This part lies against one side of a toy bird's 6 mm keel and carries the wing motor and one end of two shafts.

Datum: upper dowel; x tailward, z up, mm.
- Dowels, 2 mm: (0, 0), (1.35, -35.44).
- Flanged bearings, 6 mm, 1.9 beyond the flange: (-18.65, -1.44), (-9.44, -15.73).
- Motor shaft (0.35, -11.94), boss 4 x 1. Two M2 screws through its gearbox at ±(4.17, -2.10) from the shaft. Its can, 12 x 10 across flats, passes through at (3.93, -10.81) from the shaft, long axis at -70°.
- M2 screws into the keel: (-14.45, 15.76), (-32.35, -3.14), (-13.25, -25.54).
- M2 screws passing: (-2.55, -32.94), (-5.85, -25.64), (-4.79, 0.09), (-3.01, -3.72).
- M2.5 passing: (-8.65, -29.94), (5.35, -36.44).
- Room: x -38 to 12, z -42 to 23.
- Stall torque 0.022 N m. Gears must show from the keel's other side; on this side 1.6 mm of keel covers them. 1,000 a year.

What matters here is the distance between motor and bearings, since it sets how the gears mesh. The outline and windows are laser-cut from 5052 aluminium sheet. Bearing seats, motor pilot, dowel holes and screw holes are then milled in one holding, so their spacing doesn't depend on the laser.

The sheet is 2 mm thick, which takes the 1.9 mm bearing bodies without letting them stand out. Seats are 5.99 mm for a light press, and the motor's boss centres in a 4.02 mm hole.

Two round dowel holes would have to match the keel's spacing of 35.46 mm almost exactly. So the upper hole is round, at 2.01 mm, and the lower one is a slot of 2.5 x 2.03 mm that points at it. The slot stops rotation only.

The motor's screws are tapped straight into the plate. They stand 9.3 mm apart, so a stall puts only 22 / 9.3 = 2.4 N on each, and 2 mm of thread is plenty. The three windows match those in the frame on the keel's other side, where the gears show. Here they open only onto the keel, whose 1.6 mm floor hides the gears.

The model, in build123d:

```python
"""Motor frame.

The upper dowel hole is at (20.15, 168.94), not at the origin; x runs tailward and y is the brief's z.
The motor's gearbox lies on the face z = 0, the keel on the face z = 2.
"""

import math
from build123d import *

NEAR, FAR = -1, 1
SIDES = (NEAR, FAR)
M16, M2, M25 = 1.6, 2.0, 2.5
CLEAR = {M16: 1.8, M2: 2.2, M25: 2.7}
BEARING_D = 6.0
BEARING_SEAT = BEARING_D - 0.01
PIN_SLIP = 2.01
CAN_X = 11.5
CAN_D = 12
CAN_FLATS = 10
MOTOR_BOSS = (4, 1)
MOTOR_HOLES = [(-3.4, -3.2), (3.4, 3.2)]
HIP = (11.5, 139)
RUMP = (25.5, 132.5)
FRAME_T = 2
BODY_MODULE = 0.5
BODY_TEETH = (16, 26, 42)
WING_MOTOR = (20.5, 157)
WING_MOTOR_ANGLE = -70
WING_SHAFT = (1.5, 167.5)
FRAME_SCREWS, HIP_SCREWS = [(5.7, 184.7), (-12.2, 165.8), (6.9, 143.4)], [(17.6, 136), (14.3, 143.3)]
FRAME_OUTLINE = [(5.7, 189.5, 0.6), (0, 179.5), (-2, 176.5), (-7, 173.8), (-12.3, 169.8), (-15.5, 166.5), (-10.7, 158.3), (-5, 151), (1.7, 144.7), (7, 140.2), (10.7, 135.6),
                 (16.3, 132.7), (22.5, 129.9), (28.8, 128.8), (28.9, 136), (22, 136.7), (19.5, 139.5), (18.5, 146, 0), (28.5, 149, 0), (29.7, 155), (28.7, 162, 2), (16, 180.3), (12, 184.7)]
FRAME_WINDOWS = [[(-9.3, 167.8, 0.8), (-7.2, 168.7, 0.8), (-4, 161), (-0.7, 158.7, 0.8), (-3.3, 155.2, 0.8), (-7, 161)],
                 [(0.2, 151.3, 0.8), (2.8, 155, 0.8), (5, 153.7, 0.8), (5.8, 147.2, 0.8), (3.8, 147, 0.8)],
                 [(2.8, 176.5, 0.8), (5.2, 181.4, 1.5), (10.5, 181.3, 2), (13.2, 177, 2), (10, 172.5, 2), (6, 173, 1.5)]]
HIP_DOWEL = (21.5, 133.5)
SHOULDER_DOWEL = -3.7
DOWEL_SLOT = (2.5, 2.03)  # length, width; each frame is placed by the shoulder dowel and clocked by the hip dowel, in a slot that points at the other
SHOULDER = (23.5, 170.5)
POST_TILT = 25
SHOULDER_SCREW = (-8, 2.1)  # along and across a line through SHOULDER at POST_TILT


def polar(length, angle, start=(0, 0)):
    return start[0] + length * math.cos(math.radians(angle)), start[1] + length * math.sin(math.radians(angle))


def bearing_of(a, b):
    return math.degrees(math.atan2(b[1] - a[1], b[0] - a[0]))


def turned(point, angle, origin):
    """A point of a frame that lies at origin, turned by angle."""
    return polar(point[1], angle + 90, polar(point[0], angle, origin))


def meeting(a, ra, b, rb):
    """The point at ra from a and rb from b, on the left of the way from a to b."""
    span = math.dist(a, b)
    return polar(ra, bearing_of(a, b) + math.degrees(math.acos((ra * ra + span * span - rb * rb) / (2 * ra * span))), a)


def rounded(corners, grow=0.0):
    """A face inside corners that are rounded by tangent arcs, grown all round by grow."""
    points = [Vector(c[0], c[1]) for c in corners]
    count = len(points)
    ways = [(points[(k + 1) % count] - p).normalized() for k, p in enumerate(points)]
    lengths = [(points[(k + 1) % count] - p).length for k, p in enumerate(points)]
    turns = [math.atan2(ways[k - 1].cross(w).Z, ways[k - 1].dot(w)) for k, w in enumerate(ways)]
    wants = [c[2] * math.tan(abs(t) / 2) if len(c) > 2 else 1e6 for c, t in zip(corners, turns)]
    room = lambda k, other, length: length - min(wants[other % count], length / 2) if wants[other % count] < wants[k] else max(length / 2, length - wants[other % count])
    cuts = [min(wants[k], room(k, k - 1, lengths[k - 1]), room(k, k + 1, lengths[k])) if abs(turns[k]) > 1e-3 else 0 for k in range(count)]
    out = lambda way: Vector(way.Y, -way.X) * math.copysign(1, sum(turns)) * grow
    edges, ends = [], []
    for k, p in enumerate(points):
        middle = (ways[k - 1] + ways[k]).normalized()
        if cuts[k] == 0:
            ends.append((p + out(middle) / math.cos(turns[k] / 2),) * 2)
            continue
        ends.append((p - ways[k - 1] * cuts[k] + out(ways[k - 1]), p + ways[k] * cuts[k] + out(ways[k])))
        crest = p + (ways[k] - ways[k - 1]).normalized() * cuts[k] * math.tan(abs(turns[k]) / 4) + out(middle)
        edges.append(Edge.make_three_point_arc(ends[k][0], crest, ends[k][1]))
    edges += [Edge.make_line(ends[k - 1][1], ends[k][0]) for k in range(count) if (ends[k - 1][1] - ends[k][0]).length > 1e-6]
    face = Face(Wire(edges))
    return face if face.normal_at().Z > 0 else -face


TAIL_SHAFT = meeting(WING_MOTOR, BODY_MODULE * (BODY_TEETH[0] + BODY_TEETH[1]) / 2, WING_SHAFT, BODY_MODULE * (BODY_TEETH[1] + BODY_TEETH[2]) / 2)
WING_MOTOR_SCREWS = [turned(p, WING_MOTOR_ANGLE, WING_MOTOR) for p in MOTOR_HOLES]
WING_CAN = polar(CAN_X, WING_MOTOR_ANGLE, WING_MOTOR)
SHOULDER_SCREWS = [turned((SHOULDER_SCREW[0], s * SHOULDER_SCREW[1]), POST_TILT, SHOULDER) for s in SIDES]
DOWELS = [HIP_DOWEL, polar(SHOULDER_DOWEL, POST_TILT, SHOULDER)]
DOWEL_ANGLE = bearing_of(*DOWELS)


def plate(face, thick, holes=(), windows=()):
    """A flat piece; holes are (diameter, places)."""
    with BuildPart() as part:
        with BuildSketch():
            add(face)
            for window in windows:
                add(window, mode=Mode.SUBTRACT)
            for d, places in holes:
                with Locations(*places):
                    Circle(d / 2, mode=Mode.SUBTRACT)
        extrude(amount=thick)
    return part.part


def can_face(play=0.0):
    with BuildSketch() as can:
        Circle(CAN_D / 2 + play)
        Rectangle(2 * CAN_D, CAN_FLATS + 2 * play, mode=Mode.INTERSECT)
    return can.sketch


def frame(*motor_holes):
    can = Pos(*WING_CAN) * Rot(0, 0, WING_MOTOR_ANGLE) * can_face(0.3)
    with BuildSketch() as slot:  # for the lower dowel
        with Locations(HIP_DOWEL):
            SlotOverall(*DOWEL_SLOT, rotation=DOWEL_ANGLE)
    holes = [(BEARING_SEAT, [WING_SHAFT, TAIL_SHAFT]), (PIN_SLIP, DOWELS[1:]), (CLEAR[M25], [HIP, RUMP]), (CLEAR[M2], FRAME_SCREWS + HIP_SCREWS + SHOULDER_SCREWS), *motor_holes]
    return plate(rounded(FRAME_OUTLINE), FRAME_T, holes, [can, slot.sketch, *map(rounded, FRAME_WINDOWS)])


MOTOR_PILOT = MOTOR_BOSS[0] + 0.02

result = frame((MOTOR_PILOT, [WING_MOTOR]), (M2, WING_MOTOR_SCREWS))
```
